The canopy of our generator set is bolted down along both top rails of the skid. The rail is only 5 mm thick, and below it is a 55 mm wide, 132 mm deep recess where a spanner hardly goes. Give the canopy's bolts something to hold in, under the rail.

Measure inward from the rail's outer face and along x from the skid's middle. The rail's underside is flat from 10 mm inward; the skid's side plate stands at 60 mm. The M8 bolts are 25 mm in, at x -1,950, -1,620, -1,290, -1,080, -720, -446, 154, 603, 1,003, 1,229, 1,729 and 1,950. They reach 9 mm below the rail.

Three M16 bolts of the lifting post pass through as well, 28 mm in, at x 340, 390 and 440. They have their own nuts and a doubler below, and carry 28 kN together. Rain gets in here. One part should fit both sides: 240 a year.

Twelve loose or welded nuts would each have to be placed exactly. One long bar with all the threads is placed once, so I use 50 x 8 mm flat bar in S235, sawn to 3,950 mm and drilled in a jig. It is welded under the rail before the rail goes on the skid, so it stays put when the bolts are out. Against the rain it is painted with the skid; the faces that meet get weld-through zinc primer first, as paint no longer reaches them.

The 50 mm width fills the flat under the rail, from the end of its bend at 10 mm to the side plate at 60 mm. The length leaves 25 mm beyond the outermost bolts.

Tapped M8, the 8 mm thickness gives 8 / 1.25 = 6.4 turns, and the bolts come through by 1 mm, so the whole thread is used. The rail alone would give 4 turns.

The lifting post's bolts get plain 17.5 mm holes. Their pull must go into the doubler and nuts below, not into threads in this bar.

The hole pattern is not the same from both ends. All holes go right through, however, so the bar is simply turned over for the other side.

CAD program (build123d, mm):

```python
"""Rail strip."""

import math
from build123d import *

HALF_W = 760
WEB_Y = 700
RAIL_T = 5
RAIL_R = 5
RECESS = HALF_W - WEB_Y
LIFT_X = 390
RAIL_STRIP_T = 8
BOLT_IN = 25
POST_BOLTS = (-50, 0, 50)
POST_BOLT_IN = 28
FOOT_BOLT_X = (-1950, -1620, -1290, -1080, -720, -446, 154, 603, 1003, 1229, 1729, 1950)
CUT = Mode.SUBTRACT
WAY = {"x": Vector(1, 0, 0), "y": Vector(0, 1, 0), "z": Vector(0, 0, 1)}
X, Y, Z = WAY.values()


def rounded(points, radii, closed):
    """The lines and arcs through corners with these radii."""
    corners = []
    for k, (p, r) in enumerate(zip(points, radii)):
        if r:
            a, b = (points[k - 1] - p).normalized(), (points[(k + 1) % len(points)] - p).normalized()
            half = math.radians(a.get_angle(b)) / 2
            corners.append([p + a * (r / math.tan(half)), p + (a + b).normalized() * (r / math.sin(half) - r), p + b * (r / math.tan(half))])
        else:
            corners.append([p])
    edges = []
    for corner, following in zip(corners, corners[1:] + corners[:closed]):
        if len(corner) == 3:
            edges.append(Edge.make_three_point_arc(*corner))
        if (following[0] - corner[-1]).length > 1e-6:
            edges.append(Edge.make_line(corner[-1], following[0]))
    return Wire(edges)


def outline(corners):
    """A sketch inside corners (u, v) or (u, v, radius)."""
    return Face(rounded([Vector(c[:2]) for c in corners], [c[2] if len(c) > 2 else 0 for c in corners], True))


def rect(u0, u1, v0, v1, r=0):
    return outline([(u0, v0, r), (u1, v0, r), (u1, v1, r), (u0, v1, r)])


def disc(d, at=(0, 0), bore=0):
    return Pos(*at) * Face(Wire.make_circle(d / 2), [Wire.make_circle(bore / 2)] if bore else [])


def prism(sketch, axis, start, end, mode=Mode.ADD, at=Location()):
    """Extrudes a sketch, or several, along an axis. Their u, v are y, z along x; x, z along y; x, y along z."""
    plane = {"x": Plane.YZ.offset(start), "y": Plane.XZ.offset(-start), "z": Plane.XY.offset(start)}[axis]
    faces = [at * plane.location * face for face in (sketch if isinstance(sketch, list) else [sketch])]
    extrude(faces, end - start, dir=way_of(at, WAY[axis]), mode=mode)


def holes(d, places, axis, start, end, at=Location()):
    prism([disc(d, place) for place in places], axis, start, end, CUT, at)


def way_of(place, way=Z):
    return (place * Pos(way)).position - place.position


half = RAIL_STRIP_T / 2
with BuildPart() as strip:
    prism(rect(FOOT_BOLT_X[0] - BOLT_IN, FOOT_BOLT_X[-1] + BOLT_IN, RAIL_T + RAIL_R, RECESS), "z", -half, half)
    holes(8, [(x, BOLT_IN) for x in FOOT_BOLT_X], "z", -half, half)
    holes(17.5, [(LIFT_X + u, POST_BOLT_IN) for u in POST_BOLTS], "z", -half, half)

result = strip.part
```
